A line shaft runs along the top of a palletizer's side beam, in housed bearings that need a stand each. The shaft's axis is 192 mm above the beam's top flange, which is 120 mm wide. The bearing housing has its axis 70 mm above its foot, sits on a 2 mm shim, and has a foot 240 mm long and 70 mm wide, laid across the beam. Its two M16 bolts are 184 mm apart. A chain wheel beside the bearing presses it down with up to 9.5 kN. The yearly need is 48, for a dusty indoor hall, and a fitter must be able to reach the nuts.

The heights settle one size: 192 - 70 - 2 = 120 mm. A piece of 120 x 80 mm hollow section gives that height with one saw cut at each end. A plate stand would need several pieces and more welding.

The tube lies across the beam and is 240 mm long, matching the bearing's foot. It overhangs the flange by 60 mm on each side. Its ends stay open, so the nuts go in from there and sit under the top wall, 28 mm from each end. Only that wall is drilled, with two 17.5 mm holes 184 mm apart.

The walls are 8 mm. Over the 120 mm of beam width, the two upright walls carry 9.5 kN / (2 x 8 x 120) = 5 MPa. S235 suits the weld to the beam, and the part is painted with it.

The model, in build123d:

```python
"""Pedestal, drawn about its middle: x runs across the beam, whose top flange lies at z = -60."""

from functools import cache
from build123d import *

CLEAR = {6: 7, 8: 9, 10: 11, 12: 13.5, 14: 15.5, 16: 17.5, 20: 22}  # clearance holes
PEDESTAL_H, PEDESTAL_W, PEDESTAL_L, PEDESTAL_WALL = 120, 80, 240, 8
LINE_D = 60
BLOCK_SIZES = {60: (70, 240, 184, 70, 25, 16), 30: (43, 165, 121, 48, 17, 14)}  # UCP 212, 206: height, length, bolts, width, foot, M


def box_tube(w, h, wall, length):
    """A hollow section along X, w along Y and h along Z, with the corners of EN 10219."""
    with BuildPart() as tube:
        with BuildSketch(Plane.YZ):
            RectangleRounded(w, h, 2 * wall)
            RectangleRounded(w - 2 * wall, h - 2 * wall, wall, mode=Mode.SUBTRACT)
        extrude(amount=length / 2, both=True)
    return tube.part


@cache
def make_pedestal():
    with BuildPart() as pedestal:
        add(box_tube(PEDESTAL_W, PEDESTAL_H, PEDESTAL_WALL, PEDESTAL_L))
        with Locations((0, 0, PEDESTAL_H / 2)), GridLocations(BLOCK_SIZES[LINE_D][2], 0, 2, 1):
            Hole(CLEAR[16] / 2, 2 * PEDESTAL_WALL)
    return pedestal.part


result = make_pedestal()
```
